- 1,000 pieces a year, one for each furnace boat.
- Purpose: lets a hooked rod draw the boat out of a tube furnace.
- Datum: a point on the boat's flat, upright end wall, on its mid-plane. The bench is 8 mm below it and the boat's rim 4 mm above.
- End wall: quartz glass, 2 mm thick. The piece is carried here, centred on the datum. The wall's flat face stops 3.4 mm above the datum, where the rim's rounding starts.
- Hook: 3 mm wire, dropping in from above and pulling straight away from the wall with up to 5 N. Its tip needs 5 mm free above the bench.
- Space: 25 mm out from the wall and 22 mm across.
- Sees 1,100 °C, entered from cold, then dilute acid washes.

The end wall is quartz glass, and any other material would expand differently and crack the joint on the way to 1,100 °C. So this piece is quartz glass too, and can be fused on.

A hook from above needs an upright hole, and a closed ring keeps the wire from slipping off. I slice it from 10 × 2 mm tube: the 6 mm hole gives the wire 3 mm of play. At 4 mm high and centred on the datum, it leaves 6 mm above the bench. The flame rounds its edges to 0.9 mm.

A 4 mm rod fused to the side forms the neck. It spans 1 mm between ring and wall and flares to 6 mm, which stays 0.4 mm inside the flat face.

At 5 N the ring bends under 0.318 × 5 × 4 = 6.4 N·mm, about 4 MPa with its curvature, against a design strength of 48 MPa. Prying loads the neck far harder than pulling.

CAD program (OpenSCAD, mm):

```openscad
// Pull ring. Hole along Z, centred on the origin, neck toward -X.

$fn = 96;

RING_D = 10;
RING_BORE = 6;  // takes a pull hook of 2 to 3 mm
RING_HEIGHT = 4;
RING_EDGE_R = 0.9;
NECK_LENGTH = 1;
NECK_D = 4;
WELD_D = 6;
RING_MID_R = (RING_D + RING_BORE) / 4;
RING_REACH = RING_D / 2 + NECK_LENGTH;  // end wall to the ring's centre

FLARE_RUN = RING_REACH - RING_MID_R;
FLARE_RISE = (WELD_D - NECK_D) / 2;
FLARE_R = (FLARE_RUN^2 + FLARE_RISE^2) / (2 * FLARE_RISE);  // leaves the neck tangentially
FLARE_ANGLE = asin(FLARE_RUN / FLARE_R);
FLARE_STEPS = 24;

module ring() {
    rotate_extrude()
        translate([RING_MID_R, 0])
            offset(r = RING_EDGE_R)
                square([(RING_D - RING_BORE) / 2 - 2 * RING_EDGE_R,
                        RING_HEIGHT - 2 * RING_EDGE_R], center = true);
}

module neck() {
    flare = [for (i = [0 : FLARE_STEPS])
        let (a = FLARE_ANGLE * i / FLARE_STEPS)
        [NECK_D / 2 + FLARE_R * (1 - cos(a)), RING_MID_R + FLARE_R * sin(a)]];

    rotate([0, -90, 0])
        rotate_extrude()
            polygon(concat([[0, RING_MID_R]], flare, [[0, RING_REACH]]));
}

union() {
    ring();
    neck();
}
```
